A slit copper sleeve grips a 3 mm signal pin in a vehicle socket. Copper relaxes and wears over thousands of pluggings, so something has to keep its fingers closed.

Datum: the sleeve's front end.

- Fingers: four, 4.2 mm across outside, parted by 0.4 mm slits. Their bore of 2.9 mm opens to 3 mm when the pin enters.
- Seat: a groove round the fingers from 0.9 to 4 mm behind the front end, 3.9 mm across at its floor.
- The surrounding plastic bore is 4.9 mm at this place; nothing may rub on it.
- Fitted over the front end, without tools that could bend the fingers.
- Damp outdoor air, -30 to +50 °C plus the warmth of neighbouring power contacts.
- 80,000 a year.

The fingers need a steady inward push over a movement of only 0.1 mm, in very little room. A curled strip does that. A closed ring couldn't be brought over the 4.2 mm fingers into a 3.9 mm groove without squeezing them together.

The ring is 301 stainless spring strip, 0.15 mm thick and 3 mm wide. It resists damp air, and keeps its force at temperatures where copper relaxes. The thickness equals the groove's depth, so the ring lies flush with the fingers and stays clear of the plastic bore. The width leaves 0.1 mm in the groove.

It runs round 300 degrees. The remaining gap lets it open by the 0.3 mm needed to pass the front end, while it still presses on all four fingers. Each end finishes in a straight piece of 0.25 mm.

A progressive die cuts and curls it. It is curled tighter than it sits, and this preload keeps the grip as the contact wears.

The part in FreeCAD (millimetres):

```python
"""Pilot spring."""

import math

import FreeCAD as App
import Part
from FreeCAD import Vector

PILOT_SLEEVE = dict(tube=9.3, pin=3, length=17, grip=2.9, land=1.5, bore=3.2, fingers=4.2, room=5.1, outside=4.6, collar=5.9, barrel=3, wire=1.4,
                    slit=0.4, slit_l=11, ring=4.5, cord=1, clip=0.15)
CLIP_W = 3
CLIP_ARC = 300
CLIP_LEG = 0.25


def polar(radius, angle):
    a = math.radians(angle)
    return Vector(radius * math.cos(a), radius * math.sin(a), 0)


def make_clip(fingers, clip, **_):
    """Drawn as it sits in the groove; made with a tighter curl, it keeps the fingers on the pin as they wear.

    z = 0 is the ring's rear edge, 4 mm behind the sleeve's front end; z runs toward that end.
    """
    outer = fingers / 2
    inner = outer - clip
    leg_0 = polar(CLIP_LEG, -90)
    leg_1 = polar(CLIP_LEG, CLIP_ARC + 90)

    outer_0, outer_mid, outer_1 = [polar(outer, a) for a in (0, CLIP_ARC / 2, CLIP_ARC)]
    inner_0, inner_mid, inner_1 = [polar(inner, a) for a in (0, CLIP_ARC / 2, CLIP_ARC)]

    profile = Part.Wire([
        Part.Arc(outer_0, outer_mid, outer_1).toShape(),
        Part.LineSegment(outer_1, outer_1 + leg_1).toShape(),
        Part.LineSegment(outer_1 + leg_1, inner_1 + leg_1).toShape(),
        Part.LineSegment(inner_1 + leg_1, inner_1).toShape(),
        Part.Arc(inner_1, inner_mid, inner_0).toShape(),
        Part.LineSegment(inner_0, inner_0 + leg_0).toShape(),
        Part.LineSegment(inner_0 + leg_0, outer_0 + leg_0).toShape(),
        Part.LineSegment(outer_0 + leg_0, outer_0).toShape(),
    ])
    return Part.Face(profile).extrude(Vector(0, 0, CLIP_W))


result = make_clip(**PILOT_SLEEVE)
Part.show(result)
```
